This piece closes the top of a small folding quadcopter. Positions are (x, y) in mm, nose toward −y, with z from the floor.

- It meets the lower shell at z 42, on corners (0, −82.4) R80, (±20.8, −78.8) R6, (±27, −59) R60, (±30.8, −38) R18, (±22, −18.5) R4, (±22, −3) R100, (±17.6, 52) R3.
- 1.7 mm thread-forming screws come from below at (0, −77.4), z 42; (±10, 45.5), z 40.2, in 3.65 mm sockets; and (±25, −40), z 41.5, in 3.5 mm sockets of hinge posts that end at z 43.35.
- Arms turn on those posts from 30° ahead of square to 115° further back. Their tops lie at z 43.3, and a landing tips them with 1.12 N m.
- The user must work a switch at (0, −9): top z 49.4, travel 0.25 mm.
- An aerial below reaches z 52. Stay under z 62.
- Dry use; 100,000 a year.

The shell has to close the body, hold two hinge posts at their tops and pass on a press of the thumb. At this volume it is moulded in ABS with a wall of about 1.2 mm.

All bosses hang from the roof in the direction of draw, so no screw shows on top. The tail and hinge bosses are 3.4 mm across at their ends and enter the sockets, which locates the shell and supports the posts against the landing moment. Ribs round each hinge end at z 43.4, 0.1 mm above the arm, and hold it down. The rim is recessed to z 43.5 where the arms swing.

The button is cut from the shell itself, which saves a piece: a 7.6 mm disc inside a 0.7 mm slot, on a 3 mm wide tongue thinned to about 1 mm so that it bends. A pin under it ends 0.3 mm above the switch, so the switch isn't held down at rest. The raised panel and the shoulder scoops are styling.

The model, in CadQuery:

```python
"""Top shell."""

import cadquery as cq
from math import copysign, cos, radians, sin, tan

WALL = 1.2
RIB = 1.0
DRAFT = 0.7
SIDES = (1, -1)
BOSS = 3.6
PILOT = 1.35
PILOT_DEPTH = 4.6
RIM_Z = 42
NOSE = [(0, -82.4, 80), (20.8, -78.8, 6), (27, -59, 60), (30.8, -38, 18)]
WAIST_X, WAIST_Y, HIP_Y = 22, -18.5, -3
TAIL_X = 17.6
TAIL_Y = 52
TAIL_TOP_Y = 47
RIDGE_X, SHOULDER_SLOPE = 15.6, 32
RIDGE_LINE = [(-86, 52.8), (-55, 53.7), (-27, 54.7), (-5, 55.3), (14, 55.4), (33, 54.1), (56, 50.6)]
PANEL_LINE = [(-68, 54), (-51, 55.3), (-25, 56.1), (-5, 56.1), (12, 55.6), (22, 54.6)]
CHANNEL_LINE = [(-75.5, 53.5, 0), (-70.5, 53, 12), (-63.5, 50.6, 12), (-20, 52.2, 0), (8, 53.8, 0), (18, 55.9, 0)]
CHANNEL_X, PANEL_X, PANEL_NOSE_Y, PANEL_FOOT_Y, PANEL_END_Y, PANEL_R = 13.8, 12.4, -56.2, -65.6, 20, 7
FACET = [(49.8, 10.3, -82), (54.4, 13.6, -73.4)]  # (z, half width, y) of the bevel on the nose
SCOOP = [(18, -69.4), (22.6, -65.4), (23.6, -51), (17.4, -54)]
SCOOP_DEPTH = 0.9
BUTTON_Y, BUTTON_Z, BUTTON_D, BUTTON_SLOT, TONGUE_W, TONGUE_END_Y = -6.5, 56.1, 7.6, 0.7, 3, 1.5
NOSE_SCREW = (0, -77.4)
TAIL_SCREW, TAIL_SEAT_Z = (10, 45.5), 39
MAIN_Z = 43.4
BOARD_T = 1
SWITCH_Y = -9
SWITCH_H = 5
SWITCH_GAP = 0.3
SWEEP = 30
FRONT = dict(motor=(85, -78), angle=-SWEEP, hinge=(-71, 2.9), fold=115, half=5.7, neck_side=3.8, neck_top=43.3, eye_r=4.7)
POST_TOP_Z = 43.35
POST_SOCKET_Z = 41.5


def pairs(*places):
    """Each place, and its mirror image on the left."""
    return [(side * x, *rest) for x, *rest in places for side in SIDES]


def symmetric(half):
    """A whole outline from the corners of its right half."""
    return [*half, *[(-x, *rest) for x, *rest in half[::-1] if x]]


def handed(corners, side):
    return [(side * x, *rest) for x, *rest in corners]


def oblong(x0, x1, y0, y1, r=0):
    return [(x0, y0, r), (x1, y0, r), (x1, y1, r), (x0, y1, r)]


def polar(r, angle, about=(0, 0)):
    return about[0] + r * cos(radians(angle)), about[1] + r * sin(radians(angle))


def turns(corners):
    """Each corner with its radius and the directions of the sides that arrive and leave."""
    points = [cq.Vector(c[0], c[1], 0) for c in corners]
    for k, (c, p) in enumerate(zip(corners, points)):
        yield p, c[2] if len(c) > 2 else 0, (p - points[k - 1]).normalized(), (points[(k + 1) % len(points)] - p).normalized()


def inset(corners, by):
    """The outline that runs a distance inside this one."""
    way = copysign(1, sum(a[0] * b[1] - a[1] * b[0] for a, b in zip(corners, [*corners[1:], corners[0]])))
    moved = []
    for p, r, a, b in turns(corners):
        q = p + cq.Vector(-a.y - b.y, a.x + b.x, 0) * (way * by / (1 + a.dot(b)))
        moved.append((q.x, q.y, r and max(r - by * copysign(1, way * a.cross(b).z), 0.3)))
    return moved


def outline(corners, plane="XY", z=0):
    """The wire of a polygon with rounded corners."""
    bends = []
    for p, r, a, b in turns(corners):
        half = a.getAngle(b) / 2
        bends.append((p - a * (r * tan(half)), p + (b - a).normalized() * (r * (1 / cos(half) - 1)), p + b * (r * tan(half))) if r else (p,))
    path = cq.Workplane(plane).workplane(offset=z).moveTo(bends[0][0].x, bends[0][0].y)
    for k, bend in enumerate(bends):
        if k:
            path = path.lineTo(bend[0].x, bend[0].y)
        if len(bend) == 3:
            path = path.threePointArc((bend[1].x, bend[1].y), (bend[2].x, bend[2].y))
    return path.close()


def ruled(wires):
    return cq.Workplane(obj=cq.Solid.makeLoft([wire.val() for wire in wires], True))


def blend(levels, plane="XY"):
    """A ruled loft through (height, corners)."""
    return ruled([outline(corners, plane, z) for z, corners in levels])


def pad(corners, start, end, draft=DRAFT, plane="XY"):
    """An outline drawn out from one height to another, narrowing by its draft on the way."""
    return blend([(start, corners), (end, inset(corners, abs(end - start) * tan(radians(draft))))], plane)


def pins(places, d, start, end, draft=DRAFT):
    """Round bosses of diameter d at the start, which narrow by their draft toward the end."""
    height = end - start
    pin = cq.Solid.makeCone(d / 2, d / 2 - height * tan(radians(draft)), height)
    return cq.Workplane("XY", origin=(0, 0, start)).pushPoints(places).eachpoint(lambda place: pin.moved(place), True)


def holes(places, d, start, end):
    return cq.Workplane("XY", origin=(0, 0, start)).pushPoints(places).circle(d / 2).extrude(end - start)


def under(line, x, drop):
    """The wire, at x, around all that lies under a smooth line of (y, z)."""
    points = [(y, z - drop) for y, z in line]
    return cq.Workplane("YZ", origin=(x, 0, 0)).spline(points).lineTo(points[-1][0], 20).lineTo(points[0][0], 20).close()


def between(line, at):
    """The height of a line of straight pieces."""
    (a, low), (b, high) = next(((p, q) for p, q in zip(line, line[1:]) if at <= q[0]), line[-2:])
    return low + (high - low) * (at - a) / (b - a)


def on_arm(arm, u, v, fold=0):
    """Where a point of a right arm lies in the plan of the craft."""
    place = cq.Location((*arm["motor"], 0), (0, 0, 1), arm["angle"])
    pivot = cq.Location((*arm["hinge"], 0))
    x, y, _ = (place * pivot * cq.Location((0, 0, 0), (0, 0, 1), fold) * pivot.inverse * cq.Location((u, v, 0))).toTuple()[0]
    return x, y


def hinge(arm):
    return on_arm(arm, *arm["hinge"])


def rim(tail_y=TAIL_Y):
    return symmetric([*NOSE, (WAIST_X, WAIST_Y, 4), (WAIST_X, HIP_Y, 100), (TAIL_X, tail_y, 3)])


def shoulder_z(x, y):
    return between(RIDGE_LINE, y) - (abs(x) - RIDGE_X) * tan(radians(SHOULDER_SLOPE))


def panel_form(wall):
    plan = lambda x, y, r: inset([(-x, y, r), (x, y, r), (x, PANEL_END_Y), (-x, PANEL_END_Y)], 0.85 * wall)
    form = blend([(49 - wall, plan(PANEL_X + 0.3, PANEL_FOOT_Y, PANEL_R + 2)), (56.4 - wall, plan(PANEL_X, PANEL_NOSE_Y, PANEL_R))])
    return form.intersect(under(PANEL_LINE, -20, wall).extrude(40))


def channel_form(wall):
    front, back = CHANNEL_LINE[0][0], CHANNEL_LINE[-1][0]
    form = pad(oblong(-CHANNEL_X - wall, CHANNEL_X + wall, front - 1, back + 1), 49, 58, -5)
    profile = [*[(y, z - wall, r) for y, z, r in CHANNEL_LINE], (back, 60), (front, 60)]
    return form.intersect(outline(profile, "YZ").extrude(60, both=True))


def top_form(wall=0):
    form = blend([(RIM_Z, inset(rim(), wall)), (58, inset(rim(TAIL_TOP_Y), wall + 0.4))])
    # a flat back between two ridges, from which the shoulders fall away
    ridge_x, fall = RIDGE_X + 0.3 * wall, 20 * tan(radians(SHOULDER_SLOPE))
    form = form.intersect(ruled([under(RIDGE_LINE, x, 1.2 * wall + drop) for x, drop in ((-ridge_x - 20, fall), (-ridge_x, 0), (ridge_x, 0), (ridge_x + 20, fall))]))
    # the raised panel stands in a channel
    form = form.cut(channel_form(wall)).union(panel_form(wall))
    # bevel on the nose
    form = form.cut(blend([(z - 1.15 * wall, symmetric([(x + wall / 2, -90), (x + wall / 2, y + 0.1 * x), (0, y - 0.3, 60)])) for z, x, y in FACET]))
    # a scoop in each shoulder, running out toward the tail
    for side in SIDES:
        floor = [cq.Vector(side * x, y, shoulder_z(x, y) - 1.15 * wall - depth) for (x, y), depth in zip(SCOOP, (SCOOP_DEPTH, 0.75 * SCOOP_DEPTH, -0.1, 0))]
        along = floor[1] - floor[0]
        plane = cq.Plane(floor[0], along, along.cross(floor[2] - floor[0]) * side)
        form = form.cut(pad([plane.toLocalCoords(p).toTuple()[:2] for p in floor], 0, 1.4, -45, plane))
    return form


def front_slot(side):
    """The lower shell's opening in which a front arm swings. Its two ends are the arm's stops; the recess in this shell is cut 0.2 larger all round, and clears the arm."""
    u, fold = FRONT["hinge"][0], FRONT["fold"]
    open_face, folded_face = -FRONT["half"] + 0.02, FRONT["neck_side"] - 0.02
    corners = [on_arm(FRONT, u - 1, open_face), on_arm(FRONT, u + 25, open_face), on_arm(FRONT, u + 25, folded_face, fold), on_arm(FRONT, u + 3, folded_face, fold)]
    return handed(corners, side)


def spoke(about, angle, start, end, thick):
    """The plan of a rib that points away from a centre."""
    return [polar(aside, angle + 90, polar(r, angle, about)) for r, aside, _ in oblong(start, end, -thick / 2, thick / 2)]


def button_form(grow, length):
    """The button and its tongue, grown to all sides."""
    origin = (0, BUTTON_Y, BUTTON_Z - 2)
    tongue = cq.Workplane("XY", origin=origin).rect(TONGUE_W + 2 * grow, length, centered=(True, False)).extrude(3)
    return cq.Workplane("XY", origin=origin).circle(BUTTON_D / 2 + grow).extrude(3).union(tongue)


def button_slot():
    """The slot that frees the button and its tongue."""
    length = TONGUE_END_Y - BUTTON_Y
    return button_form(BUTTON_SLOT, length).cut(button_form(0, length + 1))


def button_relief():
    """The power sign that is sunk into the button."""
    z = BUTTON_Z - 0.25
    ring = cq.Workplane("XY", origin=(0, BUTTON_Y, z)).circle(2.6).circle(2.1).extrude(1)
    gap = cq.Workplane("XY", origin=(0, BUTTON_Y - 1.9, z)).rect(2.2, 2).extrude(1)
    bar = cq.Workplane("XY", origin=(0, BUTTON_Y - 1.9, z)).rect(0.5, 2.6).extrude(1)
    return ring.cut(gap).union(bar)


def top_fittings():
    """Bosses, ribs that hold the front arms down and the button's pin, which hang from the roof."""
    fittings = (
        pins([NOSE_SCREW], BOSS, RIM_Z, 56, -DRAFT)
        .union(pad(oblong(-RIB / 2, RIB / 2, NOSE_SCREW[1] - 3.2, NOSE_SCREW[1]), RIM_Z, 56, -DRAFT))
        .union(pins(pairs(TAIL_SCREW), BOSS - 0.2, TAIL_SEAT_Z + WALL, 56, -0.55))
        .union(pins(pairs(hinge(FRONT)), BOSS - 0.2, POST_SOCKET_Z, 50, -DRAFT))
    )
    for side in SIDES:
        for angle, reach in ((45, FRONT["eye_r"] - 0.4), (150, 9), (225, 9), (315, FRONT["eye_r"] - 0.4)):
            fittings = fittings.union(pad(handed(spoke(hinge(FRONT), angle, 1, reach, RIB), side), POST_TOP_Z + 0.05, 52, -DRAFT))
    fittings = fittings.union(pins([(0, SWITCH_Y)], 1.8, MAIN_Z + BOARD_T + SWITCH_H + SWITCH_GAP, 56, -DRAFT))
    below = cq.Workplane("XY", origin=(-40, -90, RIM_Z - 10)).box(80, 160, 10, centered=False)
    return fittings.intersect(top_form(WALL / 2).union(below))


shell = top_form().cut(top_form(WALL))
for side in SIDES:
    shell = shell.cut(pad(inset(front_slot(side), -0.2), RIM_Z, FRONT["neck_top"] + 0.2))
shell = (
    shell.union(top_fittings())
    .cut(holes([NOSE_SCREW], PILOT, RIM_Z, RIM_Z + PILOT_DEPTH))
    .cut(holes(pairs(TAIL_SCREW), PILOT, TAIL_SEAT_Z + WALL, TAIL_SEAT_Z + WALL + PILOT_DEPTH))
    .cut(holes(pairs(hinge(FRONT)), PILOT, POST_SOCKET_Z, POST_SOCKET_Z + PILOT_DEPTH))
)
# power button
shell = shell.cut(button_slot()).cut(button_relief())
# its tongue is thinned from below
shell = shell.cut(pad(oblong(-TONGUE_W / 2 - 0.3, TONGUE_W / 2 + 0.3, BUTTON_Y + BUTTON_D / 2, TONGUE_END_Y), BUTTON_Z - 2, BUTTON_Z - 1.03))

result = shell
```
